Everything in a spraying drone's nose, about 3 kg, is gathered on one mounting and then fixed to the frame as a tested unit. The frame offers an upright face 300 mm wide and 44 high; measure x (to the right, seen from the front) and z (up) from its centre.

Two M4 frame bolts pass at (±124, 5) and also hold a circuit-board carrier, whose lower M4 screws are at (±124, -61). Chin-cover M4 screws are at (±100, -86). Both sets can only be driven from the front. M4 screws from behind hold lamps at (±141, -34) and (±141, -52) and a sensor shelf at (±40, 38); 4.2 mm tapping screws from behind hold the nose cover at (±118, 51). Two M3 screws from behind meet standoffs at (-12, -34) and (28, -34). A 12 mm cable sleeve in a 14 mm hole passes at (-70, -83).

The shelf, 112 mm wide, pulls forward with 3 N m in a hard landing. We build 20,000 a year.

All these fixings lie in one plane, so a flat plate does the job, and at this volume one compound die can pierce and blank it in a stroke. I use 5052-H32, 3 mm thick. Where the shelf stands above the frame's face, 3,000 N mm on 112 mm of width gives 18 MPa.

The plate is 296 mm wide and 153.5 mm high, just enough to reach the outer lamp screws and the chin screws, with its corners cut off. The smallest hole is 3.4 mm, more than the thickness, so the punches survive.

Screws that come from behind pass through plain holes into the parts in front. For the carrier's lower screws and the chin cover a loose nut would have to be held behind the plate, so there the holes are 5.4 mm for pressed-in M4 nuts. Two windows, 72 x 41 mm, take out about 47 g below the frame's face.

CAD program (OpenSCAD, mm):

```openscad
// Front plate. Drawn flat, seen from the front; its y is the height above the floor, and the centre of the frame's face lies at y = 504.

$fn = 96;
eps = 0.01;

SIDES = [1, -1];  // the craft's own left and right; seen from the front, its left is on the right
CLEAR_3 = 3.4;  // clearance holes
CLEAR_4 = 4.5;
GROMMET_HOLE = 14;
LAMP_AT = [160, 476];
PLATE_T = 3;
PLATE_CABLE = [-70, 421];
NOSE_SCREW = [118, 555];
CHIN_SCREW = [100, 418];
SHELF_SCREW = [40, 542];
LAMP_SCREW_X = 141;
LAMP_SCREWS = [-24, -6, 6, 24];
SIGNAL_AT = [0, -347, 476];
SIGNAL_EAR = [124, 33];
AVIONICS_SCREWS = [[-12, -6], [28, -6]];

// A whole outline from its right half.
function mirrored(half) =
    concat(half, [for (i = [len(half) - 1 : -1 : 0]) [-half[i][0], half[i][1]]]);

function carrier_ears(up) =
    [for (side = SIDES) [side * SIGNAL_EAR[0], SIGNAL_AT[2] + up * SIGNAL_EAR[1]]];

function lamp_screws() =
    [for (side = SIDES, i = [0, 1]) [side * LAMP_SCREW_X, LAMP_AT[1] + LAMP_SCREWS[i]]];

PLATE_OUTLINE = mirrored([[110, 409], [148, 444], [148, 534], [128, 562.5], [109, 562.5], [100, 552]]);
PLATE_WINDOW = [[36, 433], [108, 433], [108, 474], [36, 474]];
CLINCH_HOLE = 5.4;  // for the self-clinching M4 nuts

function plate_nuts() = concat(carrier_ears(-1), mirrored([CHIN_SCREW]));

// Rounds the outer corners, then the inner ones.
module outline(points, r) {
    offset(r = -r) offset(delta = r)
        offset(r = r) offset(delta = -r)
            polygon(points);
}

module holes(places, d) {
    for (at = places)
        translate(at) circle(d = d);
}

module plate_holes() {
    holes(concat(carrier_ears(1), lamp_screws(), mirrored([NOSE_SCREW]), mirrored([SHELF_SCREW])), CLEAR_4);
    holes(plate_nuts(), CLINCH_HOLE);
    holes([PLATE_CABLE], GROMMET_HOLE);
    holes([for (p = AVIONICS_SCREWS) [p[0], SIGNAL_AT[2] + p[1]]], CLEAR_3);
}

difference() {
    linear_extrude(height = PLATE_T)
        outline(PLATE_OUTLINE, 5);
    translate([0, 0, -eps])
        linear_extrude(height = PLATE_T + 2 * eps) {
            for (side = SIDES)
                scale([side, 1]) outline(PLATE_WINDOW, 6);
            plate_holes();
        }
}
```
